Each thruster of an underwater vehicle is a round aluminium pod, 80 mm across, held at one side. This part joins the pod to a lug on the hull.

- The lug is a flat plate, 6 mm thick, lying parallel to the pod's axis, with its near face 3 mm beside that axis. It has two 6.6 mm holes, 26 mm apart along the pod and 66 mm from its axis.
- The hull's skin is at least 95 mm from the pod's axis.
- Thrust is 85 N along the pod, either way. The pod weighs 2.6 kg, and on some thrusters it hangs sideways from the part. Allow five times its weight for knocks on deck.
- A thruster must come off with hand tools, while the pod itself stays sealed.
- The joint also earths the pod, through toothed washers of 11 mm diameter.
- Sea water to 150 m.
- 48 a year, four per vehicle.

A flat plate that laps the lug is the simplest joint that two bolts can release. I cut it from 6 mm 6061 plate and weld its root along the pod, so nothing pierces the sealed wall.

It is 48 mm long and reaches from the pod's skin to 82 mm from the axis, at least 13 mm short of the hull. Two 6.6 mm holes match the lug, and the outer corners are rounded to 8 mm.

Thrust acts in the plate's plane and hardly loads it. The sideways pod is the worse case: 5 × 25 N at 66 mm gives 8.3 N m at the bolts. Across the holes 34.8 mm of width remains, so the stress is 8,300 / 209 = 40 MPa. At the weld it is 17 MPa, where 6061 has softened to about 115.

The plate is anodised and painted, except for pads round the holes on the face away from the lug, where the washers need bare metal. The pads are 14 mm across and are greased once the bolts are tight, since bare aluminium corrodes against stainless steel in sea water.

The model, in CadQuery:

```python
"""Fin."""

import cadquery as cq

SIDES = (1, -1)  # either way along the pod
POD_D = 80
FIN_L = 48
FIN_T = 6
FIN_TIP = 82
FIN_BOLT_X = 66
FIN_PITCH = 26
CLEARANCE = {2: 2.2, 2.5: 2.7, 3: 3.4, 4: 4.5, 5: 5.5, 6: 6.6, 8: 8.2}
POD_R = POD_D / 2
root = POD_R
bolt = FIN_BOLT_X
tip = FIN_TIP

plate = (
    cq.Workplane("XY")
    .box(tip - root, FIN_L, FIN_T, centered=(False, True, True))
    .translate((root, 0, 0))
    .edges("|Z and >X")
    .fillet(8)
)
bolts = (
    cq.Workplane("XY")
    .pushPoints([(bolt, end * FIN_PITCH / 2) for end in SIDES])
    .circle(CLEARANCE[6] / 2)
    .extrude(FIN_T, both=True)
)

result = plate.cut(bolts)
```
